A short tube holds a laser welding head away from a robot's wrist. Each end of the tube needs a joint that can be opened and put back in the same place.

- The tube is aluminium 6061, 50 mm outside with a 3 mm wall.
- The mating faces have a central bore of 40 mm, at least 3 mm deep.
- They have six M5 threads on a 74 mm circle, the first at 30°, and 12 mm deep in the shallower face.
- A 4 mm dowel stands 7 mm out of each face, at 0° and 37 mm from the centre.
- The smaller mating part is 90 mm across.
- The head weighs about 5 kg, centred 0.3 m from the farther joint. At 2 g this gives 30 N m.
- The place is exposed to weld spatter.
- 600 are needed a year.

The tube is 6061, so the collar is too, and the two can be TIG welded. It is turned from bar, which makes spigot, face and tube seat concentric.

A spigot of just under 40 mm, 2.5 mm long, centres it without touching the bottom of the 3 mm bore. The reamed dowel hole fixes its angle. The flange is 10 mm thick, so the dowel's 7 mm stays inside and an M5 x 20 screw keeps 10 mm of thread.

The diameter is 88 mm. The 8.5 mm screw heads then have 2.7 mm of metal outside them and nearly 8 mm toward the tube for the weld. The tube drops into a seat 50.2 mm wide and 4 mm deep, which holds it square for welding.

The load is light. 30 N m on the tube's section modulus of 4900 mm³ is 6 MPa, low even for aluminium softened by welding. The collar is painted after welding, with the spigot, the mating face and the dowel hole masked. The spigot has only 0.04 mm of play in its bore, and a coat of 0.06 mm would add 0.12 mm to its diameter.

CAD program (CadQuery, mm):

```python
"""Extension collar."""

import cadquery as cq

PLAY = 0.04  # taken off spigots and slip fits
LEAD_IN = 0.5
CLEAR = {3: 3.4, 4: 4.5, 5: 5.5, 6: 6.6, 8: 9, 10: 11, 16: 18}

BOLT_PCD, BOLT_COUNT, BOLT_START = 74, 6, 30
EXTENSION_PILOT, COLLAR_T = 40, 10
EXTENSION_DOWEL = (37, 0)
TUBE_D = 50
TUBE_STOP = 6

COLLAR_R = 88 / 2
SPIGOT_R, SPIGOT_END = (EXTENSION_PILOT - PLAY) / 2, -2.5
BORE_R = 32 / 2
TUBE_R = (TUBE_D + 0.2) / 2

# (radius, z) along the turned steps, with a lead-in on every outside corner
outside = [
    (SPIGOT_R - LEAD_IN, SPIGOT_END),
    (SPIGOT_R, SPIGOT_END + LEAD_IN),
    (SPIGOT_R, 0),
    (COLLAR_R - LEAD_IN, 0),
    (COLLAR_R, LEAD_IN),
    (COLLAR_R, COLLAR_T - LEAD_IN),
    (COLLAR_R - LEAD_IN, COLLAR_T),
]
inside = [
    (BORE_R + LEAD_IN, SPIGOT_END),
    (BORE_R, SPIGOT_END + LEAD_IN),
    (BORE_R, TUBE_STOP - LEAD_IN),
    (BORE_R + LEAD_IN, TUBE_STOP),
    (TUBE_R, TUBE_STOP),
    (TUBE_R, COLLAR_T - LEAD_IN),
    (TUBE_R + LEAD_IN, COLLAR_T),
]

part = (
    cq.Workplane("XZ")
    .polyline(outside + inside[::-1])
    .close()
    .revolve(360, (0, 0), (0, 1))
)

# screws
part = (
    part.faces(">Z")
    .workplane(origin=(0, 0, COLLAR_T))
    .polarArray(BOLT_PCD / 2, BOLT_START, 360, BOLT_COUNT)
    .hole(CLEAR[5])
)

# dowel hole
part = (
    part.faces(">Z")
    .workplane(origin=(0, 0, COLLAR_T))
    .pushPoints([EXTENSION_DOWEL])
    .hole(4)
)

result = part
```
